The springs of a robot's balancer stand in a sheet-steel cover, 720 mm high, that is open along one side. Its two long edges are free and would rattle or spread when knocked. Design a tie between them.

- The edges are 3 mm sheet and lie in one plane, 102 mm apart.
- Each is flat for 22 mm, and then curves away.
- Each has one M4 thread, 11 mm from its edge, both at the same height.
- The cover carries none of the spring force; only handling and vibration load the tie.
- It must come off from outside, so that the cover can be slid away.
- Two balancers a robot, 300 ties a year. Indoors, painted surroundings.

There is hardly any load, so the tie should be as plain as it can be: a flat strip with two holes. The threads are 102 + 2 × 11 = 124 mm apart, which sets the hole pitch. I make the strip 142 mm long, so that it ends 2 mm before the sheet begins to curve, and lies flat on both edges.

It is 22 mm wide and 2 mm thick. That is stiff enough to hold the gap both ways, against spreading and against being pushed in. An M4 × 6 screw still passes right through the 3 mm edge behind it. The 4.5 mm holes leave a little play for the cover's folding tolerance.

S235 sheet is laser-cut with 3 mm corner radii and powder-coated like the cover.

The part in OpenSCAD (millimetres):

```openscad
// Can strap.

$fn = 96;

CAN_LONG = 250;
CAN_WIDE = 104;
CAN_RETURN = 22;
M4_CLEARANCE = 4.5;
SIDES = [-1, 1];
eps = 0.01;

CAN_FLAT = CAN_LONG - CAN_WIDE;
CAN_STRAP_THICK = 2;

module centred(long, wide, r) {
    offset(r = r)
        square([long - 2 * r, wide - 2 * r], center = true);
}

module strap() {
    difference() {
        linear_extrude(height = CAN_STRAP_THICK)
            centred(CAN_FLAT - 4, 22, 3);

        for (s = SIDES)
            translate([s * (CAN_FLAT - CAN_RETURN) / 2, 0, -eps])
                cylinder(d = M4_CLEARANCE, h = CAN_STRAP_THICK + 2 * eps);
    }
}

strap();
```
